Layer of a cam switch that holds the detent and closes the contact chamber below. Datum: shaft axis, underside z = 0.
- Detent wheel: hub 11.4 mm, running at the underside as the shaft's upper bearing; teeth 9.8 mm high, tips at radius 12.3.
- Two sliders, 14.6 x 9.7 mm, move along ±y. Their springs push on this part at y = ±32 with up to 67 N.
- Below: posts with 5.4 x 5 mm spigots at (12, 29.5) and (-12, -28.5), sleeving 2.9 mm tie screws. A plate above locates on the same axes, in sockets 5.6 mm wide and 2.3 deep.
- Live terminals below: screws at (±22.5, 0) on flat pads that run from y = -11 to 5.3, tops at z = -9.5, to be held down. Their 8 mm screw heads are driven from above but must not escape; no finger access. 10.4 mm square clamp plates lie under the heads. Each terminal sits in a bay 11 mm wide, from y = -14.2 to 5.5, whose wires enter through a 4 mm wall at its +y end; bays and entries are open at the top, for this part to close.
- A 4.2 mm contact spring lies along -y at z = -5.5 and must not jump out.
- 50,000 a year.

This layer is a tray for the detent and a lid for live parts, so it is moulded in flame-retardant glass-filled polyamide, with the detent's pockets open upward.

The floor is 2.5 mm thick and spreads over the terminal bays. Holes of 7.2 mm admit a screwdriver but keep the 8 mm heads in. Ribs reach down to 0.15 mm above the pads, and a shorter rib lies 0.4 mm over the contact spring.

Above the floor are a 26 mm well for the wheel, which clears the teeth by 0.7 mm, and guides 15 mm wide for the sliders. The floor's 11.7 mm hole is the hub's bearing.

The springs push on end walls just under 2 mm thick. Taken as a simple beam of 15 mm span and 10 mm height, 67 N gives about 40 MPa, and the floor helps. Pockets beside the guides keep the walls even. The two tie posts are unequally placed, so the layer fits one way.

CAD program (CadQuery, mm):

```python
"""Detent housing."""

import cadquery as cq

DRAFT = 0.5
PLAY = 0.2
BLOCK_X = 60
BLOCK_Y = 68
RIB = 2
FLOOR, CHAMBER_H, DETENT_FLOOR, DETENT_H = 2, 13, 2.5, 12.5
INSIDE = BLOCK_Y / 2 - RIB
CELL_X = 15
CORE = (2 * (CELL_X + RIB), BLOCK_Y, 2)
TIES = [(12, 29.5), (-12, -28.5)]
TIE_HOLE = 3.5
BOSS_D, SPIGOT_D, SPIGOT_H, HEAD_SPIGOT_H, SOCKET_ROOM = 8, 5.4, 5, 2, 0.3
STRIP = 1.5
ROOM_H, HOLD_PLAY = CHAMBER_H - FLOOR, 0.15
LEG_Y = 12.5
BAY = BLOCK_X / 2 - CELL_X - 2 * RIB  # the square well round each clamp
BAY_BACK, BAY_FRONT = -LEG_Y - STRIP - PLAY, BAY / 2  # from the terminal screw
PAD_X = CELL_X + RIB + BAY / 2
CLAMP = 10.4
ACCESS_D = 7.2
ENTRY_WALL = 4
CONTACT_SPRING = {"outer": 4.2}
PEAK_R = 16
WHEEL_HUB = 11.4
ROLLER_D = 6
SLIDER_W = 14.6


def drafted(z0, z1, size, at=((0, 0),), taper=DRAFT):
    """Extrudes a circle (d) or a rounded rectangle (l, w, r) from z0 to z1, narrowing on its way."""
    if isinstance(size, tuple):
        length, width, radius = size
        sketch = cq.Sketch().rect(length, width).vertices().fillet(radius)
    else:
        sketch = cq.Sketch().circle(size / 2)
    prism = cq.Workplane("XY", origin=(0, 0, z0)).placeSketch(sketch).extrude(z1 - z0, taper=taper).val()
    return cq.Workplane("XY").pushPoints(at).eachpoint(lambda loc: prism.moved(loc))


def bore(z0, z1, size, at=((0, 0),)):
    """A hole or window with no draft."""
    return drafted(z0, z1, size, at, 0)


guide, well = SLIDER_W + 2 * PLAY, 2 * PEAK_R - ROLLER_D
side = CELL_X - guide / 2 - RIB
pocket_x, pocket_y = CELL_X - side / 2, -BOSS_D / 2
clamps = [(PAD_X, 0), (-PAD_X, 0)]
spigot_top = DETENT_H + HEAD_SPIGOT_H

# The core, and a floor over the two terminal bays below and the walls where their wires enter
housing = (
    drafted(0, DETENT_H, CORE)
    .union(drafted(0, DETENT_FLOOR, (BLOCK_X, BAY_FRONT - BAY_BACK + 2 * RIB, 2), [(0, (BAY_BACK + BAY_FRONT) / 2)]))
    .union(drafted(0, DETENT_FLOOR, (BAY + 2 * RIB, 2 * ENTRY_WALL, 1), [(x, BAY / 2) for x, _ in clamps]))
    .cut(drafted(DETENT_H, DETENT_FLOOR, (side, 2 * INSIDE - BOSS_D, 1), [(pocket_x, pocket_y), (-pocket_x, -pocket_y)]))
)

# Two posts that sleeve the tie screws: a socket below, a spigot above
housing = (
    housing.union(drafted(1, DETENT_H, BOSS_D, TIES))
    .union(drafted(DETENT_H, spigot_top, SPIGOT_D, TIES))
    .cut(drafted(0, SPIGOT_H + SOCKET_ROOM, SPIGOT_D + PLAY, TIES))
    .cut(drafted(spigot_top, 0, TIE_HOLE, TIES))
)

# Ribs under the floor: one holds each pad down and walls its clamp in, one keeps the spring seated
housing = housing.union(
    drafted(0, STRIP + HOLD_PLAY - ROOM_H, (CLAMP, RIB, 0.3), [(x, -(BAY + RIB) / 2) for x, _ in clamps])
).union(
    drafted(0, (CONTACT_SPRING["outer"] - ROOM_H) / 2 + 2 * PLAY, (RIB, 6, 0.3), [(0, -(INSIDE - 3.5))])
)

housing = (
    housing.cut(drafted(DETENT_H, DETENT_FLOOR, well))
    .cut(drafted(DETENT_H, DETENT_FLOOR, (guide, 2 * INSIDE + 0.1, 0.3)))  # slider guides and spring seats
    .cut(bore(0, DETENT_FLOOR, WHEEL_HUB + 0.3))
    .cut(bore(0, DETENT_FLOOR, ACCESS_D, clamps))
)

result = housing
```
